A slender compression spring pushes a gripper's two jaws apart, and it bows if its ends tilt with them. Please design the support that goes at each end, two per gripper and 3,000 a year.

Measured from the gripper's centre plane, each jaw has a greased spherical seat of 6 mm diameter, centred at 11.2 mm with the jaws open. It moves 1.6 mm inward as they close, while the jaw tilts 16 degrees, or 18 at most. The jaw's pocket round the spring is 6.4 mm wide.

The spring has 0.9 mm wire and is 6 mm outside and 4.2 mm inside. It must be 23 mm long with the jaws open, and it presses with 24 to 34 N. A loose steel dowel, 2 mm by 18 mm, runs down its middle and is there to keep both supports in line. It must not be able to fall out. Expect 3 million cycles.

The support has to rock in the jaw yet hold the spring level, so it is a ball head with a stem. I turn it from C360 brass, which cuts cleanly at this size and runs well on a steel dowel.

The ball is 5.8 mm, 0.2 mm smaller than its seat, which leaves room for grease. The spring sits only 0.2 mm behind the ball's centre, so its push hardly tips the head. That also gives the 23 mm length. A 4.1 mm spigot centres the end coil.

The stem is 3.8 mm thick, clear of the coils, and ends 9.4 mm from the ball's centre. When the jaws close, about 0.5 mm is left between the two stems.

The dowel slides in a reamed 2.03 mm hole, 9.6 mm deep. Two such holes swallow its 18 mm when closed. Open, at least 4 mm of it stays in each guide, so it is captive.

CAD program (CadQuery, mm):

```python
"""Spring guide. Its origin is the centre of its ball head; +Z runs along the stem, towards the gripper's centre plane."""

from math import radians, tan
import cadquery as cq

LEAD_IN = 0.3  # wherever a pin or the spring goes in or on
DRILL_POINT = 140  # floors of the blind holes
BALL_D, GUIDE_HEAD_D, SEAT_OFFSET = 5.8, 5.6, 0.2  # the spring sits so far behind the ball's centre
SPIGOT_D, SPIGOT_L = 4.1, 1.2  # centres the end coil
STEM_D, STEM_END, STEM_CHAMFER = 3.8, 9.4, 0.3
GUIDE_HOLE_D, GUIDE_HOLE_L = 2.03, 9.6  # stock oversize reamer


def point_length(d):
    """Length of a drill's point."""
    return d / 2 / tan(radians(DRILL_POINT / 2))


spigot_end = SPIGOT_L - SEAT_OFFSET

# Ball head, cut off at the spring's seat
head = (
    cq.Workplane("XY", origin=(0, 0, -SEAT_OFFSET))
    .circle(GUIDE_HEAD_D / 2)
    .extrude(-BALL_D)
    .intersect(cq.Workplane("XY").sphere(BALL_D / 2))
)

# Spigot and stem
stem = (
    cq.Workplane("XZ")
    .polyline([
        (0, -SEAT_OFFSET),
        (SPIGOT_D / 2, -SEAT_OFFSET),
        (SPIGOT_D / 2, spigot_end),
        (STEM_D / 2, spigot_end + LEAD_IN),
        (STEM_D / 2, STEM_END - STEM_CHAMFER),
        (STEM_D / 2 - STEM_CHAMFER, STEM_END),
        (0, STEM_END),
    ])
    .close()
    .revolve(360, (0, 0, 0), (0, 1, 0))
)

# Hole for the dowel
drill_point = cq.Solid.makeCone(
    GUIDE_HOLE_D / 2, 0, point_length(GUIDE_HOLE_D),
    pnt=cq.Vector(0, 0, STEM_END - GUIDE_HOLE_L), dir=cq.Vector(0, 0, -1),
)
result = (
    head.union(stem)
    .faces(">Z")
    .workplane(origin=(0, 0, STEM_END))
    .cskHole(GUIDE_HOLE_D, GUIDE_HOLE_D + 2 * LEAD_IN, 90, depth=GUIDE_HOLE_L)
    .cut(cq.Workplane(obj=drill_point))
)
```
